The forearm shell of a child's prosthesis is open below and needs a closure that the child works with one hand. This is the outer of two flaps.

- Anchor: a bar in the shell's flank, 7.4 mm high, 3 mm thick, edges rounded to 1.4 mm, with a slot 52 mm long and at least 2.4 mm wide above and below it. The flank leans inward by 15°.
- Below the bar the shell's inner face runs on down as a hard rail, opening outward by 8°.
- The other flap comes from the far side and lies on the skin, hooks outward, its underside about 29 mm below the wrist axis. The bar's lower edge is about level with that axis.
- Forearm 45 mm wide and 38 mm deep, to be drawn up into the shell.
- Pull 26 N; sweat, daily opening.
- 30 a year.

Double-sided hook-and-loop tape, 51 mm wide and 1.5 mm thick, fills the 52 mm slots and needs no buckle. With its loops toward the skin it closes directly on the other flap's hooks. The lap of about 58 mm lies under the arm, where the free hand reaches it, and can be let out by 25 mm.

The tape comes up inside the rail and the bar, goes out through the upper slot and returns through the lower one. That makes a closed eye round the bar and also pads the hard faces against the arm. The eye is glued all round the bar: about 18 mm of outline × 51 mm is roughly 900 mm², so 26 N is only 0.03 MPa. Its end is whipped to the standing part against peeling.

The cut length is about 99 mm. At 30 a year, scissors and a template are enough.

The part in CadQuery (millimetres):

```python
"""Forearm strap."""

from math import atan2, copysign, cos, radians, sin, tan
import cadquery as cq

FLOOR_Z = -8
CUFF_HALF = 27.6
CUFF_TOP = 20
CUFF_ROOF_T = 4.8
CUFF_WALL = 3
RAIL_SPLAY = 8  # the rails' inner faces open to 51.2 at their lower edge, where the forearm is widest
CUFF_KNEE_Z = -0.5
CUFF_LEAN = 15
CUFF_KNEE_R = 10
CUFF_INSIDE_R = 11
STRAP_SLOT_W = 2.4
STRAP_BAR_W = 7.4
STRAP_W = 51
STRAP_T = 1.5
STRAP_PLAY = 0.1
STRAP_END = 1.5  # the straight at each tail
FOREARM_LAP = (-28, 19, 65)
SIDES = (-1, 1)


def bends(corners):
    """Each rounded corner of a line as (start, centre, end, radius)."""
    found = []
    for before, (y, z, radius), after in zip(corners, corners[1:], corners[2:]):
        corner = cq.Vector(y, z)
        come, go = (corner - cq.Vector(*before[:2])).normalized(), (cq.Vector(*after[:2]) - corner).normalized()
        turn = atan2(come.cross(go).z, come.dot(go))
        setback = radius * tan(abs(turn) / 2)
        start = corner - come * setback
        centre = start + cq.Vector(-come.y, come.x) * copysign(radius, turn)
        found.append((start, centre, corner + go * setback, radius))
    return found


def rounded_line(path, corners):
    """The path, drawn on by the straights and arcs through corners (y, z, radius)."""
    for start, centre, end, radius in bends(corners):
        crest = centre + ((start + end) * 0.5 - centre).normalized() * radius
        path = path.lineTo(start.x, start.y).threePointArc((crest.x, crest.y), (end.x, end.y))
    return path.lineTo(*corners[-1][:2])


def beside(corners, gap):
    """The corners of the parallel line that lies gap to the left."""
    ways = [(cq.Vector(*b[:2]) - cq.Vector(*a[:2])).normalized() for a, b in zip(corners, corners[1:])]
    moved = []
    for (y, z, radius), come, go in zip(corners, ways[:1] + ways, ways + ways[-1:]):
        shift = (come + go) * (gap / (1 + come.dot(go)))
        moved.append((y - shift.y, z + shift.x, radius and radius - gap * copysign(1, come.cross(go).z)))
    return moved


def band(corners, thickness):
    """The section of a strip of even thickness about its middle line."""
    left, right = (beside(corners, side * thickness / 2) for side in SIDES)
    outline = rounded_line(cq.Workplane("YZ").moveTo(*left[0][:2]), left)
    return rounded_line(outline.lineTo(*right[-1][:2]), right[::-1]).close()


CUFF_INSIDE_HALF, CUFF_ROOF_Z = CUFF_HALF - CUFF_WALL, CUFF_TOP - CUFF_ROOF_T
INSIDE_KNEE_Z = CUFF_KNEE_Z - CUFF_WALL * tan(radians(CUFF_LEAN / 2))
CUFF_INSIDE = [(CUFF_INSIDE_HALF - (CUFF_ROOF_Z - INSIDE_KNEE_Z) * tan(radians(CUFF_LEAN)), CUFF_ROOF_Z, CUFF_INSIDE_R),
               (CUFF_INSIDE_HALF, INSIDE_KNEE_Z, CUFF_KNEE_R - CUFF_WALL),
               (CUFF_INSIDE_HALF + (INSIDE_KNEE_Z - 2 * FLOOR_Z) * tan(radians(RAIL_SPLAY)), 2 * FLOOR_Z, 0)]
STRAP_BAR_FROM, STRAP_BAR_TO = STRAP_SLOT_W / 2, STRAP_SLOT_W / 2 + STRAP_BAR_W


def on_flank(up, out):
    """(y, z) of a point up the gauntlet's leaning flank from its knee, and out from its face."""
    lean = radians(CUFF_LEAN)
    return CUFF_HALF - up * sin(lean) + out * cos(lean), CUFF_KNEE_Z + up * cos(lean) + out * sin(lean)


TIGHT_R = 1.5 * STRAP_T + 0.05  # middle line of a strap's tightest bend


def lapped_tail(side, top, lap, splay=0):
    """Corners of a flap that comes down from top (y, z), leaning out by splay, and runs under a limb to its free end.
    The inner comes down at +Y; the outer comes down at -Y and lays its loops on the inner one's hooks."""
    bottom, radius, angle = lap
    turn = radians(angle)
    corners = [(top[0] + (top[1] - bottom + layer) * tan(radians(splay)), bottom - layer, radius + layer)
               for layer in (0, STRAP_T + STRAP_PLAY)]
    (near_y, z, r), (far_y, _, far_r) = corners[::side]
    setback = r * tan(turn / 2)
    y, last = far_y - far_r * tan(radians(45 + splay / 2)) + setback, setback + STRAP_END
    return [(side * near_y, z, r), (-side * y, z, r), (-side * (y + last * cos(turn)), z + last * sin(turn), 0)]


def forearm_strap_line(side):
    """A closed eye round one bar, then down inside bar and rail, which it pads, to its tail under the arm.

    The eye is glued all round the bar, on 900 mm2 against a pull of 26 N, and its end is whipped to the standing part
    """
    off = STRAP_T / 2 + STRAP_PLAY
    low, high = STRAP_BAR_FROM - off, STRAP_BAR_TO + off
    knee = beside(CUFF_INSIDE, -off)[1]
    eye = [(*on_flank(low, -CUFF_WALL), 0),
           *[(*on_flank(up, out), TIGHT_R) for up, out in ((low, off), (high, off), (high, -CUFF_WALL - off))]]
    return [(side * y, z, r) for y, z, r in (*eye, knee)] + lapped_tail(side, knee, FOREARM_LAP, RAIL_SPLAY)


line = forearm_strap_line(-1)
thickness = STRAP_T
width = STRAP_W

result = band(line, thickness).extrude(width)
```
